- Function: roof over the shoulder motor of a robot's turret. It keeps coolant and chips out, and comes off to reach the screws below.
- Datum: x forward from the base's turning axis, y from the middle plane, z from the mounting floor.
- Motor: 60 mm square with its four long edges chamfered 12 mm, lying across the turret, centred at x = 0.2, z = 209.4. It moves 1 mm up or down for adjustment.
- Turret: vertical cheeks at y = ±58.5. The opening runs from x = −42 to 44. Ledges beyond it, to x = −57 and 60, fall away at 33°; their planes reach z = 240.7 at x = −25.8 and 26.2.
- Above: the arm's round end turns at 65.5 mm radius about x = 30, z = 310.
- No load but splash and a dropped tool. 400 a year.

There is little height here. The motor's top can rise to z = 240.4 and the arm sweeps close above, so the cover must be thin. I use 1 mm DC01 sheet, laser cut, bent twice and painted.

A flat 52 mm long lies over the motor with its underside at 240.7. Both ends bend down 33° to lie on the ledges, overlapping them by 14 mm behind and 15 in front. The closest point to the arm is the front bend, about 68.4 mm from the arm's axis, which leaves nearly 3 mm.

The sheet is 116 mm wide, 0.5 mm short of each cheek. That gap takes a bead of sealant, since there is no ledge along the cheeks. The ends are bedded on their ledges in sealant too, as the few screws don't press them tight over the whole width. Three M3 screws hold it, one in front and two behind, all on the slopes where their heads are far from the arm.

The model, in CadQuery:

```python
"""Floor cover."""

import math
import cadquery as cq

J2_X = 30
CLEARANCE = 3.4  # for M3
PITCH, DRIVER, DRIVEN, BELT_LENGTH, BELT_ANGLE = 5, 20, 24, 320, 253.5
FORK_INNER = 58.5
FLOOR_TOP, FLOOR_FLAT, FLOOR_SLOPE, FLOOR_T = 240.7, 52, 33, 1
FLOOR_FRONT, FLOOR_REAR = 59, -56
FLOOR_SCREWS = [(52, 0), (-49, -30), (-49, 30)]
FLOOR_BEND, FLOOR_W = 1.5, 2 * FORK_INNER - 1


def sin(angle):
    return math.sin(math.radians(angle))


def cos(angle):
    return math.cos(math.radians(angle))


def tan(angle):
    return math.tan(math.radians(angle))


def pitch_radius(teeth):
    return teeth * PITCH / (2 * math.pi)


def centres():
    """The centre distance that a stock belt gives."""
    small, large = pitch_radius(DRIVER), pitch_radius(DRIVEN)
    straight = BELT_LENGTH - math.pi * (small + large)
    return (straight + math.sqrt(straight**2 - 8 * (large - small) ** 2)) / 4


J2_MOTOR_X = J2_X + centres() * cos(BELT_ANGLE)


def floor_height(x):
    """The seat of the floor cover."""
    beyond = abs(x - J2_MOTOR_X) - FLOOR_FLAT / 2
    return min(FLOOR_TOP, FLOOR_TOP - beyond * tan(FLOOR_SLOPE))


rear_bend, front_bend = J2_MOTOR_X - FLOOR_FLAT / 2, J2_MOTOR_X + FLOOR_FLAT / 2
out, up = FLOOR_T * sin(FLOOR_SLOPE), FLOOR_T * cos(FLOOR_SLOPE)
mitre = FLOOR_T * tan(FLOOR_SLOPE / 2)

result = (
    cq.Workplane("XZ")
    .polyline([
        (FLOOR_REAR, floor_height(FLOOR_REAR)),
        (rear_bend, FLOOR_TOP),
        (front_bend, FLOOR_TOP),
        (FLOOR_FRONT, floor_height(FLOOR_FRONT)),
        (FLOOR_FRONT + out, floor_height(FLOOR_FRONT) + up),
        (front_bend + mitre, FLOOR_TOP + FLOOR_T),
        (rear_bend - mitre, FLOOR_TOP + FLOOR_T),
        (FLOOR_REAR - out, floor_height(FLOOR_REAR) + up),
    ])
    .close()
    .extrude(FLOOR_W / 2, both=True)
    # the bends, inside and outside
    .edges("|Y and >>Z[-2]").fillet(FLOOR_BEND)
    .edges("|Y and >Z").fillet(FLOOR_BEND + FLOOR_T)
)

# screw holes, square to the slopes
for x, y in FLOOR_SCREWS:
    lean = math.copysign(FLOOR_SLOPE, x)
    seat = cq.Plane(
        origin=(x, y, floor_height(x)),
        xDir=(cos(lean), 0, -sin(lean)),
        normal=(sin(lean), 0, cos(lean)),
    )
    result = result.cut(cq.Workplane(seat).circle(CLEARANCE / 2).extrude(2 * FLOOR_T, both=True))
```
